- Removable top of a robotic fish's dry hull, under a soft skin. Yearly need: five.
- Datum: x aft from the snout, y from the middle, z up from the tail's centreline.
- Tub below: flat deck at z 45; opening 261 x 98 with 18 mm corners, centred on x 271.5. A 3 mm O-ring cord runs 5 outside its edge.
- Sixteen brass M4 inserts, 6.3 across, flush with the deck: y ±62 at x 172 to 376 in steps of 51, and y −36, 0 and 36 at x 128 and 415. Tightened to 1.2 N m.
- Skin above: its inside is at z 78 at x 120, 109 at x 260 and 102 at x 425.
- Inside: a drive unit, up to z 100 at x 297 and 95 at x 392.
- Dorsal fin: a steel tenon 44 long and 0.8 thick, x 340 to 384, down to z 102.
- Fresh water at 2 m. Air outside must escape toward the top at x 316. Gutters in the tub's flanks, 3 wide and 1.5 deep, come up to the deck at every screw's x, and at x 205 with the air from the side fins' pockets.

It continues the tub's fish shape, so it is printed in PA12 and sealed, and the flange that bears on the O-ring is milled flat from 0.5 mm of stock.

At 1.2 N m an M4 pulls with roughly 1.2/(0.2 · 0.004) = 1,500 N. Nylon would creep under that and the seal would relax. The flange is 6 thick under the heads, and its 6.42 holes take pressed-in steel sleeves that stand on the brass inserts and carry the load. Wells of 10.5 above them sink the heads under the skin.

A rim 3 deep drops into the opening with 0.8 play and centres the lid. Over the drive unit the shell is 5 thick, and 3.5 under the gutters. A solid rib stays under the back for the fin's slot, 44.6 x 1, so the slot never breaks into the dry side. Gutters 3 wide link the screw wells and the tub's gutters to the ridge and let their air out.

The model, in CadQuery:

```python
"""Hull lid. The flange that bears on the O-ring is milled."""

import math
import cadquery as cq

BODY = [
    (7, 20, -23, -1, -12, 2.4, 2.4),
    (12, 30, -28, 12, -10, 2.6, 2.4),
    (19, 37, -32, 23, -7, 2.8, 2.4),
    (31, 43, -37, 33, -3, 2.9, 2.3),
    (52, 51, -45, 47, 3, 2.9, 2.2),
    (88, 61, -57, 67, 11, 2.8, 2.2),
    (130, 69, -73, 85, 16, 2.5, 2.1),
    (190, 78, -90, 102, 20, 2.2, 2.1),
    (260, 82, -101, 112, 21, 2.1, 2.1),
    (315, 82, -101, 114, 21, 2.1, 2.15),
    (380, 79, -101, 111, 20, 2.1, 2.15),
    (440, 72, -90, 102, 16, 2.1, 2.2),
    (480, 64, -79, 92, 13, 2.1, 2.2),
    (550, 46, -60, 70, 8, 2.1, 2.2),
    (620, 29, -48, 52, 3, 2.2, 2.2),
    (655, 19, -47, 49, 1, 2.2, 2.2),
    (682, 7, -48, 48, 0, 2.4, 2.4),
]
SKIN = 2.5  # silicone wall
UNDER_SKIN = SKIN + 0.15
PECTORAL_X = 205
CORE_T = 0.8  # spring steel in the fins
DORSAL_CORE = [(340, 102), (384, 102), (384, 113), (456, 104.5), (473, 129), (380, 146), (340, 122)]
HULL_FRONT, HULL_REAR = 120, 425
HULL_WALL, END_WALL = 5, 10
DECK = 45
HATCH_X = 271.5
HATCH_L, HATCH_W, HATCH_R = 261, 98, 18
LID_REGISTER = (0.8, 3)
LID_SEAT = 6  # flange under the screws' heads
LID_LIMITER = (5, 6.5, LID_SEAT)  # steel sleeves in the flange stand on the inserts, so that the screws' 1.2 N m loads no nylon: bore, outside, length
LIMITER_TIGHT = 0.08
SCREW_WELL = 10.5  # for the screws' flanged heads
LID_SCREWS = [(172 + 51 * k, side * 62) for side in (1, -1) for k in range(5)] + [(x, y) for x in (128, 415) for y in (-36, 0, 36)]
GUTTER = (3, 1.5)  # width, depth
GUTTER_X = sorted({PECTORAL_X, *(x for x, _ in LID_SCREWS)})
CHIMNEY_X = 109


def blend(table, x):
    """The row of a table at x, on curves that never overshoot it."""
    k = min(max(sum(row[0] <= x for row in table) - 1, 0), len(table) - 2)
    h = table[k + 1][0] - table[k][0]
    t = (x - table[k][0]) / h

    def rate(i, c):
        return (table[i + 1][c] - table[i][c]) / (table[i + 1][0] - table[i][0])

    def slope(i, c):
        p, q = rate(max(i - 1, 0), c), rate(min(i, len(table) - 2), c)
        return 2 * p * q / (p + q) if p * q > 0 else 0

    return [(1 + 2 * t) * (1 - t) ** 2 * table[k][c] + t * (1 - t) ** 2 * h * slope(k, c) + t * t * (3 - 2 * t) * table[k + 1][c] + t * t * (t - 1) * h * slope(k + 1, c)
            for c in range(1, len(table[0]))]


def station(x):
    here = blend(BODY, x)
    return here, [math.hypot(1, 2 * (b - a)) for a, b in zip(here[:3], blend(BODY, x + 0.5))]


def flank(x, angle, depth=0):
    """The point of the body at x, at an angle up from the left flank, so deep under the surface."""
    (half, belly, back, widest, upper, lower), lean = station(x)
    c, s = math.cos(math.radians(angle)), math.sin(math.radians(angle))
    high, n = (back - widest - depth * lean[2], upper) if s > 0 else (widest - belly - depth * lean[1], lower)
    r = (abs(c) ** n + abs(s) ** n) ** (1 / n)
    return cq.Vector(x, -(half - depth * lean[0]) * c / r, widest + high * s / r)


def hoop(x, depth, count=24):
    points = [flank(x, 277.5 + 360 * k / count, depth) for k in range(count)]
    return cq.Wire.assembleEdges([cq.Edge.makeSpline(points, periodic=True, parameters=list(range(count + 1)))])


def stations(start, end):
    steps = max(round((end - start) / 24), 3)
    return [start + (end - start) * k / steps for k in range(steps + 1)]


def body(start, end, depth):
    """The smooth body from one x to another, so deep under the surface."""
    return cq.Workplane(obj=cq.Solid.makeLoft([hoop(x, depth) for x in stations(start, end)]))


def block(xs, ys, zs):
    return cq.Workplane(origin=(sum(xs) / 2, sum(ys) / 2, sum(zs) / 2)).box(
        abs(xs[1] - xs[0]), abs(ys[1] - ys[0]), abs(zs[1] - zs[0])
    )


def post(z, d, height, places):
    """Round bosses that stand on a level."""
    return cq.Workplane(origin=(0, 0, z)).pushPoints(places).circle(d / 2).extrude(height)


def hatch(z, height, grow=0):
    return (
        cq.Workplane(origin=(HATCH_X, 0, z))
        .box(HATCH_L + 2 * grow, HATCH_W + 2 * grow, height, centered=(True, True, False))
        .edges("|Z")
        .fillet(HATCH_R + grow)
    )


WALL_INSIDE = HULL_REAR - END_WALL - 2


def hull_form():
    return body(HULL_FRONT, HULL_REAR, UNDER_SKIN)


def hull_room():
    return body(HULL_FRONT + END_WALL, WALL_INSIDE, UNDER_SKIN + HULL_WALL)


def gutters():
    half, deep = GUTTER[0] / 2, GUTTER[1]
    part = block((CHIMNEY_X, HULL_REAR + 1), (-half, half), (-110, 120))
    for x in GUTTER_X:
        part = part.union(block((x - half, x + half), (-90, 90), (-110, 120)))
    return part.cut(body(CHIMNEY_X - 5, HULL_REAR + 5, UNDER_SKIN + deep))


def lid_room():
    (x0, z0), (x1, _) = DORSAL_CORE[:2]
    return (
        hull_room()
        .intersect(hatch(DECK - 5, 90, -2.3))
        .cut(block((x0 - 5, x1 + 5), (-4, 4), (z0 - 3, 120)))
    )


(x0, z0), (x1, _) = DORSAL_CORE[:2]
lid = (
    hull_form()
    .intersect(block((HULL_FRONT - 10, HULL_REAR + 10), (-100, 100), (DECK, 150)))
    .cut(gutters())
    .union(hatch(DECK - LID_REGISTER[1], LID_REGISTER[1], -LID_REGISTER[0]))
    .cut(lid_room())
    .cut(post(DECK, LID_LIMITER[1] - LIMITER_TIGHT, LID_SEAT, LID_SCREWS))
    .cut(post(DECK + LID_SEAT, SCREW_WELL, 70, LID_SCREWS))
    .cut(block((x0 - 0.3, x1 + 0.3), (-CORE_T / 2 - 0.1, CORE_T / 2 + 0.1), (z0, 120)))
)

result = lid
```
